- Clamps a ceramic mixer cartridge into the barrel of a tap, and carries a decorative dome.
- Datum: the lever's pivot on the barrel's axis; outwards is positive.
- Cartridge: shoulder at −6, 34.8 mm across; neck 23 mm across, up to +5. Its 9 mm square stem tilts 25 degrees.
- Barrel: M36 × 1 inside from −8 to 0, then a plain 36.4 mm bore.
- Dome: M30 × 1 inside from +1 to +9, then a 29 mm bore.
- The hub sweeps round all this. Nothing may stand more than 19 mm from the pivot.
- Load: 16 bar over a 35 mm circle at the most, 1.54 kN.
- Tightened with a socket spanner.
- 10,000 a year, out of sight.

The nut does two jobs in a very short length, so it is stepped. The M36 × 1 part fills the space from the cartridge's shoulder to the pivot, 6 mm. The load of 1.54 kN is small for a thread that wide. Above it an M30 × 1 step takes the dome, with a 2 mm relief groove at its root.

The spanner needs a grip, and the dome has to pass over it. A 26 mm hexagon would be 30 mm across its corners, so these are rounded to 28.6 mm and slip through the dome's 29 mm bore. The hexagon ends at +12; its corners are then 18.7 mm from the pivot, just inside the hub's sweep.

The 23.5 mm bore clears the cartridge's neck and leaves the stem room to tilt. CW617N hollow bar saves drilling that out. The nut is turned and threaded, then the flats are milled. It is never seen, so it stays unplated.

CAD program (FreeCAD, mm):

```python
"""Clamp nut."""

import math

import FreeCAD as App
import Part
from FreeCAD import Vector

LEAD = 0.7
RELIEF_W = 2
RELIEF_DEEP = 0.75
NUT_D = 36
SHOULDER = -6
NUT_BORE, TRIM_D, TRIM_L, HEX_AF, NUT_TOP = 23.5, 30, 7, 26, 12
HEX_D = TRIM_D - 2 * LEAD


def rod(d, z0, z1):
    """A round step along z."""
    return Part.makeCylinder(d / 2, abs(z1 - z0), Vector(0, 0, min(z0, z1)))


def line(*points):
    """Straight edges through (radius, z) points."""
    return Part.makePolygon([Vector(r, 0, z) for r, z in points]).Edges


def relief(d, z0, z1):
    """The relief groove of a male thread, from z0 down to its shoulder at z1."""
    r = d / 2
    root = r - RELIEF_DEEP
    upper, lower = z0 - RELIEF_DEEP, z1 + RELIEF_DEEP
    s = RELIEF_DEEP * math.sqrt(0.5)
    return [
        Part.Arc(Vector(r, 0, z0), Vector(r - s, 0, upper + s), Vector(root, 0, upper)).toShape(),
        Part.LineSegment(Vector(root, 0, upper), Vector(root, 0, lower)).toShape(),
        Part.Arc(Vector(root, 0, lower), Vector(r - s, 0, lower - s), Vector(r, 0, z1)).toShape(),
    ]


# Half section of the trim and the flange, from the top down
trim = line(
    (0, TRIM_L),
    (TRIM_D / 2 - LEAD, TRIM_L),
    (TRIM_D / 2, TRIM_L - LEAD),
    (TRIM_D / 2, RELIEF_W),
)
flange = line(
    (TRIM_D / 2, 0),
    (NUT_D / 2 - LEAD, 0),
    (NUT_D / 2, -LEAD),
    (NUT_D / 2, SHOULDER + LEAD),
    (NUT_D / 2 - LEAD, SHOULDER),
    (0, SHOULDER),
    (0, TRIM_L),
)
section = Part.Face(Part.Wire(trim + relief(TRIM_D, RELIEF_W, 0) + flange))
body = section.revolve(Vector(0, 0, 0), Vector(0, 0, 1), 360)

hex_r = HEX_AF / math.cos(math.pi / 6) / 2
corners = [
    Vector(hex_r * math.cos(i * math.pi / 3), hex_r * math.sin(i * math.pi / 3), TRIM_L)
    for i in range(6)
]
hexagon = Part.Face(Part.makePolygon(corners + corners[:1])).extrude(Vector(0, 0, NUT_TOP - TRIM_L))
# Turned by 30 degrees, the seam of the round falls on a flat and not on a corner
hexagon = hexagon.common(rod(HEX_D, TRIM_L, NUT_TOP).rotated(Vector(0, 0, 0), Vector(0, 0, 1), 30))

nut = body.fuse(hexagon).cut(rod(NUT_BORE, SHOULDER, NUT_TOP))

result = nut
Part.show(result)
```
